- This panel closes the cable opening at the rear of a robot's base and carries its plugs.
- Datum: centre of the opening, x across, y down. The opening is 400 × 176 mm, in a flat cast face about 460 × 226 mm.
- The face has M6 threads at x ±210 and ±70, y ±97.
- Power socket at (-20, 0): body behind the panel 108 × 34 mm, M4 screws on 130 × 32 mm.
- Signal socket at (-130, 0): body 20 mm across, M4 screws on 28 × 28 mm.
- Brake release unit at (135, 0): body 44 × 104 mm, M4 screws on 60 × 120 mm.
- A cable shelf behind the panel has two M5 threads at (-50, -76) and (10, -76).
- Plugging in pushes with about 200 N.
- Dusty welding hall; 400 needed yearly.

Everything here lies in one plane, so I cut a flat plate by laser, with no bends. S235 is enough.

The outline is 448 × 216 mm with 8 mm corners. It laps the opening by 24 mm at the sides and 20 mm above and below, and stays on the flat face. Eight 7 mm holes take the M6 screws.

The units fit from the front and their screws go straight into the plate. Its 4 mm thickness gives an M4 thread more than five turns, which saves twelve nuts behind the panel. The windows are 112 × 36 and 46 × 106 mm and the round hole is 22 mm, so each body has at least 1 mm all round.

At mid-height 119 mm of metal is left beside the power window. A 200 N push over the 194 mm between screw rows gives about 31 MPa there. Two 5.5 mm holes hold the shelf.

CAD program (FreeCAD, mm):

```python
"""Connector plate."""

import FreeCAD as App
import Part
from FreeCAD import Vector


def grid(dx, dy, x=0, y=0):
    return tuple(dict.fromkeys((x + a * dx / 2, y + b * dy / 2) for a in (-1, 1) for b in (-1, 1)))


t = 4
REAR_HOLES = grid(420, 194) + grid(140, 194)
SOCKET_AT, SIGNAL_AT, RELEASE_AT = (-20, 0), (-130, 0), (135, 0)   # on the connector plate
SOCKET_HOLES, SIGNAL_HOLES, RELEASE_HOLES = grid(130, 32), grid(28, 28), grid(60, 120)


def oblong(x0, x1, y0, y1, r):
    """A block of the plate's thickness with rounded upright edges."""
    block = Part.makeBox(x1 - x0, y1 - y0, t, Vector(x0, y0, 0))
    return block.makeFillet(r, [e for e in block.Edges if abs(e.CenterOfMass.z - t / 2) < 1e-6])


def shifted(points, dx, dy):
    return tuple((x + dx, y + dy) for x, y in points)


SHELF_HOLES = grid(60, 0, SOCKET_AT[0], -76)

holes = ((7, REAR_HOLES), (22, [SIGNAL_AT]), (5.5, SHELF_HOLES))
threads = ((4, shifted(SOCKET_HOLES, *SOCKET_AT) + shifted(SIGNAL_HOLES, *SIGNAL_AT) + shifted(RELEASE_HOLES, *RELEASE_AT)),)
windows = [oblong(-56, 56, -18, 18, 3).translated(Vector(*SOCKET_AT, 0)),
           oblong(-23, 23, -53, 53, 3).translated(Vector(*RELEASE_AT, 0))]

plate = oblong(-224, 224, -108, 108, 8)
drills = [Part.makeCylinder(d / 2, t, Vector(x, y, 0)) for d, points in holes + threads for x, y in points]

result = plate.cut(windows + drills)
Part.show(result)
```
